This is the lowest of five trim weights that hang in a pack under the nose of a cart, inside a hollow ball. One is needed a year.

Datum: the cart's vertical centreline, at the height of this plate's top face; y points rearward.

- Four M8 bolts come down through the pack at x ±150, y -636 and y -682, with washers and nuts underneath. Their ends reach 42 below the datum. The plate must come off while the bolts stay in.
- The ball's inner face is a sphere of 969 radius, centred on the centreline 598 above the datum. Keep at least 20 clear of it.
- The plate above ends at y -620 behind, at x ±209, and in front on an arc of 726 radius about the centreline. Don't reach past it.
- Mass at least 4.5 kg, as far forward as the room allows.
- The cart may pitch 53 degrees in an emergency stop.

Trim needs mass far forward in a space that closes in downward, so the plate is steel and its front edge follows the ball. It is S235, 20 thick, laser-cut, drilled and zinc-plated.

The front is an arc of 706 radius about the cart's centreline, 20 back from the plate above. Its lower edge then lies sqrt(706² + 618²) = 938 from the ball's centre, which leaves 31. The sides are at ±202 and the rear edge is straight at y -620, level with its neighbour. The corners are rounded to 8.

That makes 4.8 kg. Four 9 mm holes take the M8 bolts; the front pair keeps about 3 of metal to the arc. They are plain holes, and the bolts hold the plate at any pitch.

The arc is set by how the plate comes off inside the ball: it must sink 42 to leave the bolts. With an arc of 712, only 14 back from the plate above, it would weigh 5.2 kg, but its front edge would touch the ball after sqrt(969² - 712²) - 618 = 39. At 706 it can sink sqrt(969² - 706²) - 618 = 45.7, and drops off once the nuts are undone, with those above propped meanwhile.

The model, in FreeCAD:

```python
"""Ballast plate E. Z = 0 is its underside, 20 below the datum."""

import FreeCAD as App
import Part
from FreeCAD import Vector

R = 1000
NOSE_X = 150
PLATE_T = 20
BALLAST_R = 768
BALLAST_HALF = 230
BALLAST_STEP = 14
DROP_ROOM = 6  # a further step back in front, so that the plate sinks off its bolts before it touches the ball
BALLAST_REAR = -620  # trims the cart: it hangs 4 degrees nose-up with the driver alone, and as much nose-down with both riders
BALLAST_BOLTS = [(x, y) for x in (-NOSE_X, NOSE_X) for y in (-636, -682)]
CLEAR = {3: 3.4, 4: 4.5, 5: 5.5, 6: 6.6, 8: 9, 10: 11}

level = 4
width = 2 * BALLAST_HALF - BALLAST_STEP * level

disc = Part.makeCylinder(BALLAST_R - BALLAST_STEP * level - DROP_ROOM, PLATE_T)
block = Part.makeBox(width, R, PLATE_T, Vector(-width / 2, BALLAST_REAR - R, 0))
part = disc.common(block)
corners = [e for e in part.Edges if e.BoundBox.ZLength > PLATE_T / 2]
part = part.makeFillet(8, corners)

bores = [Part.makeCylinder(CLEAR[8] / 2, PLATE_T, Vector(x, y, 0)) for x, y in BALLAST_BOLTS]
result = part.cut(bores)
Part.show(result)
```
